This open-topped box keeps a seafloor crawler's electronics dry at 10 m in the sea; two are made a year, and each must drop out downward through a gap 192 mm wide. From the centre of its top face, four M5 hanging screws pass at (±108, ±84) mm, and a flat lid takes M4 screws at x = 0 and ±54 on y = ±84, and at y = 0 and ±56 on x = ±154, with zinc anodes on two more at (154, 28) and (−154, −28). Each long side carries eight M12 × 1 connectors, 22 mm apart and 21 mm below the top, which need 12 mm of thread, and inside go a 276 × 124 mm tray on M3 pillars at (±125, ±34) and (±45, 0) and 55 mm of height for boards and leads.

Ten metres of water press with 0.1 MPa, so leaks matter more than strength. I mill the box from one block of 6061-T6: it has no seam, and two a year justify no tooling. Anodising protects it, and the zinc does where that is scratched: the threads of the two anode screws stay bare, so that the zinc has contact with the box.

The long walls are 12 mm thick to give the connectors their full thread; the end walls need only 6 mm. The floor is 9 mm because the pillars' M3 holes reach 7 mm into it and must stay blind. Over its 126 mm span the pressure makes 0.5 × 0.1 × 126² / 9² = 10 MPa.

A flange 10 mm thick stands out 15 mm all round and takes lid and hanging screws outside the seal. At 180 mm it passes the 192 mm gap. The groove is 2 mm deep for a 2.5 mm cord, a squeeze of 20%. The cavity is 278 × 126 × 65 mm, with 11 mm corners that a long cutter can reach.

The part in CadQuery (millimetres):

```python
"""Housing. The origin is the centre of its underside; the top face, from which the brief measures, lies at z = 74."""

import cadquery as cq

FRAME_Z, FRAME_H = 140, 225
DECK_Z = FRAME_Z + FRAME_H
TUBE = 20
TOP_RAIL_Z = DECK_Z - TUBE / 2
BEARER_X = 108
BEARER_Z = TOP_RAIL_Z - TUBE
BOX_L, BOX_W, BOX_H, BOX_WALL, BOX_FLOOR, BOX_R = 290, 150, 74, 6, 9, 17  # walls and floor
BOX_RIM, BOX_FLANGE_T, BOX_LID_T, PAD_T = 15, 10, 8, 3
BOX_TOP = BEARER_Z - TUBE / 2 - PAD_T - BOX_LID_T
BOX_Z = BOX_TOP - BOX_H
BOX_BOLT_X, BOX_BOLT_Y = BOX_L / 2 + 9, BOX_W / 2 + 9
LID_SCREWS = [(x, s * BOX_BOLT_Y) for x in (-54, 0, 54) for s in (-1, 1)] + [(s * BOX_BOLT_X, y) for y in (-56, 0, 56) for s in (-1, 1)]
BEARER_BOLTS = [(s * BEARER_X, t * BOX_BOLT_Y) for s in (-1, 1) for t in (-1, 1)]
BOX_ANODES = [(s * BOX_BOLT_X, s * 28) for s in (-1, 1)]  # on bare spots of the lid; their screws go on into the housing
CORD_GROOVE_W = 3.4
CORD_GROOVE_H = 2
PORT_Z, PORT_X = 293, {"track": 11, "swing": 33, "pot": 55, "thruster": 77}  # height on the crawler, 21 below the box's top face; distances to either side of the middle
PORT_THREAD = (12, 1)
PORT_WALL = PORT_THREAD[0]
PILLARS = [(s * 125, t * 34) for s in (-1, 1) for t in (-1, 1)] + [(-45, 0), (45, 0)]
PITCH = {3: 0.5, 4: 0.7, 5: 0.8, 6: 1}
CLEAR = {2.5: 2.9, 3: 3.4, 4: 4.5, 5: 5.5, 6: 6.6}
BOTH = (1, -1)


def drill(body, places, diameter, depth, plane):
    """Holes that go down from the plane."""
    return body.copyWorkplane(cq.Workplane(plane)).pushPoints(places).hole(diameter, depth)


def tap(body, places, size, depth, plane):
    """Blind tapped holes: the thread, and the core hole two pitches deeper."""
    body = drill(body, places, size, depth, plane)
    return drill(body, places, size - PITCH[size], depth + 2 * PITCH[size], plane)


def level(z):
    return cq.Plane(origin=(0, 0, z), xDir=(1, 0, 0), normal=(0, 0, 1))


def mirrored(values):
    return [s * v for v in values for s in BOTH]


def rounded_block(length, width, radius, z, height):
    return cq.Workplane(level(z)).rect(length, width).extrude(height).edges("|Z").fillet(radius)


def box_outline(grow, z, height):
    return rounded_block(BOX_L + 2 * grow, BOX_W + 2 * grow, BOX_R + grow, z, height)


PORTS_X = mirrored(PORT_X.values())

cavity = rounded_block(BOX_L - 2 * BOX_WALL, BOX_W - 2 * PORT_WALL, BOX_R - BOX_WALL, BOX_FLOOR, BOX_H)
groove = box_outline(CORD_GROOVE_W / 2, BOX_H - CORD_GROOVE_H, CORD_GROOVE_H).cut(
    box_outline(-CORD_GROOVE_W / 2, BOX_H - CORD_GROOVE_H, CORD_GROOVE_H)
)

part = (
    box_outline(0, 0, BOX_H)
    .union(box_outline(BOX_RIM, BOX_H - BOX_FLANGE_T, BOX_FLANGE_T))
    .cut(cavity)
    .cut(groove)
)
part = drill(part, LID_SCREWS + BOX_ANODES, 4, BOX_FLANGE_T, level(BOX_H))
part = drill(part, BEARER_BOLTS, CLEAR[5], BOX_FLANGE_T, level(BOX_H))
part = tap(part, PILLARS, 3, 6, level(BOX_FLOOR))
for s in BOTH:  # bulkhead connectors, M12 x 1
    side = cq.Plane(origin=(0, s * BOX_W / 2, PORT_Z - BOX_Z), xDir=(1, 0, 0), normal=(0, s, 0))
    part = drill(part, [(x, 0) for x in PORTS_X], PORT_THREAD[0], PORT_WALL, side)

result = part
```
